A belt pulley runs in a pocket in the end of a bearing block on top of a laboratory instrument. This part closes the pocket and comes off when the belt is changed.

Requirements:
- Cover the block's end face, 102 mm wide and 22.5 mm high, with upper corners of radius 4, and look like part of the block, which is black aluminium.
- Use the block's two M3 threads, 25 mm either side of the middle and 11 mm above the lower edge.
- The pocket is 29 mm wide, its middle 3.5 mm to one side, and open at the bottom. The pulley turns 0.8 mm inside the block's face, so nothing may reach in.
- Nothing may stand proud outside; the part may add up to 3 mm to the block.
- The only load is a knock by hand. Occasional splashes of water and salt solution.
- 400 a year.

With 0.8 mm to the pulley on one side and a flush face wanted on the other, this has to be a flat plate with sunk screws. The screw head sets its thickness. An M3 countersunk head is 1.86 mm deep, and I sink it 0.14 mm below the face to allow for the coating. Together that's 2.0 mm, so the plate is 2 mm thick and the head doesn't reach through.

The outline repeats the block's end, 102 x 22.5 mm with the same 4 mm upper corners. The screws at ±25 mm lie clear of the pocket, which ends 18 mm from the middle at most.

The plate is laser-cut from 6061-T6, then drilled 3.4 mm and countersunk to 7 mm. It's tumbled and anodised black to match the block and to stand the splashes.

The part in FreeCAD (millimetres):

```python
"""End plate. The origin is midway between the screws, 11 mm above the lower edge, in the face that lies on the block; z points outward."""

import math

import FreeCAD as App
import Part
from FreeCAD import Vector

CLEAR = {2.5: 2.9, 3: 3.4, 4: 4.5, 5: 5.5}
SINK_D = 7
SCREW_RISE = 11
END_W = 102
END_H = 22.5
BLOCK_R = 4
END_PLATE_T, END_PLATE_SCREWS = 2, (-25, 25)  # comes off to change the belt


def block_outline(width, low, high, radius):
    """A block's end view, with its upper corners rounded."""
    x = width / 2
    inset = radius * (1 - math.sqrt(0.5))
    lower_left = Vector(-x, low, 0)
    lower_right = Vector(x, low, 0)
    right_side = Vector(x, high - radius, 0)
    right_top = Vector(x - radius, high, 0)
    left_top = Vector(-x + radius, high, 0)
    left_side = Vector(-x, high - radius, 0)
    edges = [
        Part.LineSegment(lower_left, lower_right).toShape(),
        Part.LineSegment(lower_right, right_side).toShape(),
        Part.Arc(right_side, Vector(x - inset, high - inset, 0), right_top).toShape(),
        Part.LineSegment(right_top, left_top).toShape(),
        Part.Arc(left_top, Vector(-x + inset, high - inset, 0), left_side).toShape(),
        Part.LineSegment(left_side, lower_left).toShape(),
    ]
    return Part.Face(Part.Wire(edges))


plate = block_outline(END_W, -SCREW_RISE, END_H - SCREW_RISE, BLOCK_R).extrude(Vector(0, 0, END_PLATE_T))

hole_r, sink_r = CLEAR[3] / 2, SINK_D / 2
sink_depth = sink_r - hole_r  # 90 degree countersink
for y in END_PLATE_SCREWS:
    plate = plate.cut(Part.makeCylinder(hole_r, END_PLATE_T, Vector(y, 0, 0)))
    plate = plate.cut(Part.makeCone(hole_r, sink_r, sink_depth, Vector(y, 0, END_PLATE_T - sink_depth)))

result = plate
Part.show(result)
```
